A handbrake cable runs up through its casing to the lever. The casing's end pushes upward, and this part must pass that push into an upright steel web.

Datum: x = 0 on the cable, y up from the floor, z from the web's far face.

- Web: weldable steel from z = 0 to 3.42. Its lower edge, a sill, lies at y = 11.5 from x = -15 to 19.8. Above the sill is a window, x = ±15, y = 22 to 41; above that the web is whole.
- Cable: vertical at z = 14.57. Its rigid M6 end is fed up from below and must pass freely.
- Guide tube, from below: a 9.3 mm spigot with barbs that catch 3.7 mm above its 16 mm collar.
- Lever: with the brake off, its near side plate hangs in front of the web from z = 7.14 outward, its lower edge rising from y = 54.1 at x = -11.
- Load: 2,300 N upward on the cable's line, at every hard pull.
- Road salt and wet; 120,000 a year.

The push acts 11.15 mm out from the web's near face, which makes 25.6 Nm. A plain shelf 40 mm wide and 3.42 mm thick would see 329 MPa from that alone, too near the 355 MPa of S355. So the plate carries on: it turns up at z = 30 and slopes back at 50° to lap the web above the window. Shelf, strap and web form a triangle.

It is S355 sheet, 3.42 mm, from a progressive die, welded along the sill and at the strap's toe, then zinc plated. The toe's bead must not stand proud of the strap: near x = -11 the lever's side plate comes down over it, 0.3 mm clear of the strap's face. The wings are 40 mm wide and bear on all 34.8 mm of the sill, past whose end at x = -15 one of them overhangs by 5 mm; the strap is 22 mm. Inside bends are 5.2 mm, 1.5 times the thickness.

The guide's 9.5 mm hole ends about 2 mm from a bend, so it is drilled after forming. A 7 x 13 mm slot in the slope lets the M6 end through. The skin beside the hole remains the weak spot: an estimated 370 MPa, which is 15 MPa above the yield of S355. So S355 will not do here: the sheet must be S500MC, of the same thickness, which yields at 500 MPa, can be welded and takes these bends. That leaves 130 MPa, still to be tested.

CAD program (CadQuery, mm):

```python
"""Abutment. x = 0 on the cable. The wings bear on the web's sill; the slotted leg laps the web above its window."""

from math import cos, radians, sin, tan
import cadquery as cq

PLATE = 3.42
FOOT_BEND = 5.2
SILL_Y = 11.5
STRAP_W, STRAP_HIGH, STRAP_TOP = 22, 30, 3.8
STRAP_SLOPE, STRAP_LAP = 50, 7
SLOT_W, SLOT_LONG, SLOT_AT = 7, 13, 12.4  # for the cable; its middle lies so far down the slope from the heel, the bend at the web
WING_W, WING_Z, WING_ROOT = 40, (-1, 18), 3.3
GUIDE_HOLE = 9.5
TUBE_D = 19.05
ARM_T = 2.66
GAP = TUBE_D / 2  # half the room inside the lever; the sizes from TUBE_D to SECTOR_T serve only to place the cable
CHEEK_Z = GAP + ARM_T
ANCHOR_D = 9.525
SECTOR_T = 4.76
CABLE_Z = CHEEK_Z + ANCHOR_D / 2 - SECTOR_T / 2


def polar(r, angle):
    return r * cos(radians(angle)), r * sin(radians(angle))


FOOT_ROOT = FOOT_BEND + PLATE


def profile(corners):
    """A sketch from corners (x, y) or (x, y, radius)."""
    points = [c[:2] for c in corners]
    sketch = cq.Sketch().polygon([*points, points[0]])
    for x, y, r in (c for c in corners if len(c) > 2):
        sketch = sketch.vertices(cq.selectors.NearestToPointSelector((x, y, 0))).fillet(r).reset()
    return sketch


def pierced(corners, holes):
    """An outline with round holes (centre, diameter)."""
    sketch = profile(corners)
    for at, d in holes:
        sketch = sketch.push([at]).circle(d / 2, mode="s").reset()
    return sketch


def mirrored(side):
    return [*side, *((-x, *rest) for x, *rest in side[::-1])]


def abutment_face():
    side = [(WING_W / 2, WING_Z[0], 2), (WING_W / 2, WING_Z[1], 2), (STRAP_W / 2, WING_Z[1], WING_ROOT), (STRAP_W / 2, STRAP_HIGH - FOOT_ROOT)]
    return pierced(mirrored(side), [((0, CABLE_Z), GUIDE_HOLE)])


face_y, half = SILL_Y - PLATE, tan(radians(STRAP_SLOPE / 2))
crest = face_y + FOOT_ROOT + STRAP_TOP + FOOT_ROOT * half
heel = crest + (STRAP_HIGH - 2 * PLATE) / tan(radians(STRAP_SLOPE))
toe, neck = heel + FOOT_BEND * half + STRAP_LAP, STRAP_HIGH - FOOT_ROOT

strap = (
    cq.Workplane("YZ", origin=(-STRAP_W / 2, 0, 0))
    .placeSketch(profile([(face_y, neck - 0.5), (face_y, STRAP_HIGH, FOOT_ROOT), (crest, STRAP_HIGH, FOOT_ROOT),
                          (heel, 2 * PLATE, FOOT_BEND), (toe, 2 * PLATE), (toe, PLATE), (heel - PLATE * half, PLATE, FOOT_ROOT),
                          (crest - PLATE * half, STRAP_HIGH - PLATE, FOOT_BEND), (SILL_Y, STRAP_HIGH - PLATE, FOOT_BEND), (SILL_Y, neck - 0.5)]))
    .extrude(STRAP_W)
)
slot = (
    cq.Workplane(cq.Plane(origin=(0, heel, 2 * PLATE), xDir=(1, 0, 0), normal=(0, *polar(1, 90 - STRAP_SLOPE))))
    .center(0, -SLOT_AT)
    .slot2D(SLOT_LONG, SLOT_W, 90)
    .extrude(-PLATE)
)
face = cq.Workplane("XZ", origin=(0, SILL_Y, 0)).placeSketch(abutment_face()).extrude(PLATE)

result = strap.cut(slot).union(face)
```
